Regulated, filtered nitrogen enters a control box through its back wall and must turn toward a flow controller. Design the line between the two. Depths are from the wall's outer face, sideways sizes from the entry axis; everything lies at one height.

- Outside, a twin-ferrule union for 6 mm tube lies on the entry axis, square to the wall. The tube ends in it 39 outside the wall, and its nut's face is 24 outside.
- The line passes a grommet in the 1.2 mm wall. It is pushed through from inside, before its nut goes on.
- Inside, the controller's gland runs parallel to the wall at depth 35.2. Its end, a 316L tube 6 x 1, lies 31.3 to the side and is joined by an orbital weld, which needs a straight end.
- Flow is 40 L/min at up to 4 bar; the plant supplies 7 at most.
- No joint or pocket that could trap particles.
- 300 a year.

A right angle between two fixed ends could be an elbow with two more welds. A bent tube has none, and its bore stays smooth. I use 316L tube, 6 x 1, the same section as the gland it is welded to.

From the corner of the bend the legs measure 74.2 toward the union and 31.3 toward the gland. The short one sets the bend. With a centreline radius of 15, two and a half tube diameters, 16.3 stays straight for the orbital head. A radius of 25 would leave only 6.

The long leg is straight for 59.2. That covers the 15 inside the union and its nut, and the wall, and the bend begins 19 past the wall's inner face, so the tube runs squarely through the grommet.

Pressure is no issue: at the plant's full 7 bar the wall carries 0.7 x 4 / (2 x 1) = 1.4 MPa. At 4 bar the 40 L/min shrink to 8, and through the 4 mm bore that is 133 cm³/s / 0.126 cm² = 11 m/s.

The part in CadQuery (millimetres):

```python
"""Inlet tube. About the corner of its bend."""

import cadquery as cq

TUBE_D, BORE = 6, 4
SOCKET = 15
UNION_L = 41
SEAL_T = 0.7
GLAND_L = 36
BOX_T = 1.2
BOX_BACK = 222
WALL_X = BOX_BACK + BOX_T
SHORT_STUB = 23
WALL_Y = -215
RISER_X = 140
FEED_X = 156
FEED_UNION_X = BOX_BACK - SHORT_STUB + SOCKET - UNION_L / 2
RETURN_UNION_X = FEED_UNION_X - FEED_X + RISER_X
PANEL_T, PANEL_POST = 2, 10
PANEL_X = WALL_X + PANEL_POST + PANEL_T  # its face
MFC_L = 124
MFC_Y = -85
MANIFOLD_XS = (-22, 11)
INLET_BEND_R = 15
GAS_X = PANEL_X - MANIFOLD_XS[0]
BEAD_YS = (MFC_Y - MFC_L / 2 - SEAL_T, MFC_Y + MFC_L / 2 + SEAL_T)  # the glands' beads
INLET_LEGS = (GAS_X - RETURN_UNION_X - UNION_L / 2 + SOCKET, BEAD_YS[0] - GLAND_L - WALL_Y)

path = (
    cq.Workplane("XY")
    .moveTo(-INLET_LEGS[0], 0)
    .lineTo(-INLET_BEND_R, 0)
    .tangentArcPoint((0, INLET_BEND_R), relative=False)
    .lineTo(0, INLET_LEGS[1])
)

tube = (
    cq.Workplane("YZ", origin=(-INLET_LEGS[0], 0, 0))
    .circle(TUBE_D / 2)
    .circle(BORE / 2)
    .sweep(path)
)

result = tube
```
